This member ties together the two side frames of a powered wheelchair, whose inner faces stand 170 mm either side of the middle plane. The side frames are flat-oval 6061 aluminium tubes, 50 mm high, with inner faces that are flat over the middle 26 mm; everything is welded, then heat-treated and coated as one. Three of the five in each chair lie under the seat pan, whose underside is 25 mm above the side tubes' centre line, and any one of them may have to carry 1,000 N at mid-span through a rubber strip; the other two hold an equipment box, and the workshop needs 50 a year.

A load of 1,000 N in the middle of a 340 mm span bends the member with 1,000 x 340 / 4 = 85 N m. Square 6061 tube, 25 x 25 x 2 mm, has a section modulus of about 1.2 cm³, so it sees 70 MPa clear of the vent hole. With the vent at mid-height, that leaves room for a rider who drops into the seat.

The 25 mm side fits within the 26 mm flat of the side frames. A plain square saw cut therefore meets them all round, with no notching. Only 0.5 mm of flat is left above and below, so the toe of a 2 mm fillet weld lies on the start of the rounding, but the surface falls away by just 0.1 mm there. The flat top also gives the rubber strip an even seat, 12.5 mm below the pan.

The welds close both ends, so a 4 mm hole through one wall at mid-length lets hot gas out. In the three seat tubes it faces rearward, at mid-height. Facing down, it would lie in the wall that the load stretches most, and its edge would see about three times 70 MPa, or 210 MPa. A rider who drops in with twice the load would take that edge well past the 240 MPa or so at which 6061-T6 yields. At mid-height the edge is at most 2 mm from the neutral axis, where bending gives 70 x 2 / 12.5, or about 11 MPa, and even three times that is under 35 MPa. A square tube fits the jig four ways, so the welder checks that the hole faces rearward before tacking. The two tubes that hold the box are loaded far less, and there it may face down.

The model, in FreeCAD:

```python
"""Cross tube. Z runs along it, across the chair, from the chair's middle plane; under the seat, X points rearward."""

import FreeCAD as App
import Part
from FreeCAD import Vector

FRAME_Y = 183
OVAL_W = 26
WALL = 2  # of all frame tubes
FRAME_IN = FRAME_Y - OVAL_W / 2
CROSS, CROSS_R = 25, 3  # square cross tubes
VENT_D = 4  # in tubes that welding closes


def rod(at, way, d, length):
    return Part.makeCylinder(d / 2, length, at, way)


def drill(piece, at, way, d, depth):
    """Takes a hole out of the piece."""
    return piece.cut(rod(at, way, d, depth))


def rounded_bar(w, h, r, length):
    """A bar along Z, centred on the origin, with its long edges rounded."""
    bar = Part.makeBox(w, h, length, Vector(-w / 2, -h / 2, -length / 2))
    return bar.makeFillet(r, [e for e in bar.Edges if e.BoundBox.ZLength > length / 2])


def hollow(w, h, r, wall, length):
    """A tube."""
    outside = rounded_bar(w, h, r, length)
    inside = rounded_bar(w - 2 * wall, h - 2 * wall, r - wall, length)
    return outside.cut(inside)


part = hollow(CROSS, CROSS, CROSS_R, WALL, 2 * FRAME_IN)
part = drill(part, Vector(CROSS / 2, 0, 0), Vector(-1, 0, 0), VENT_D, WALL)  # at mid-height under the seat, clear of the wall that bending stretches

result = part
Part.show(result)
```
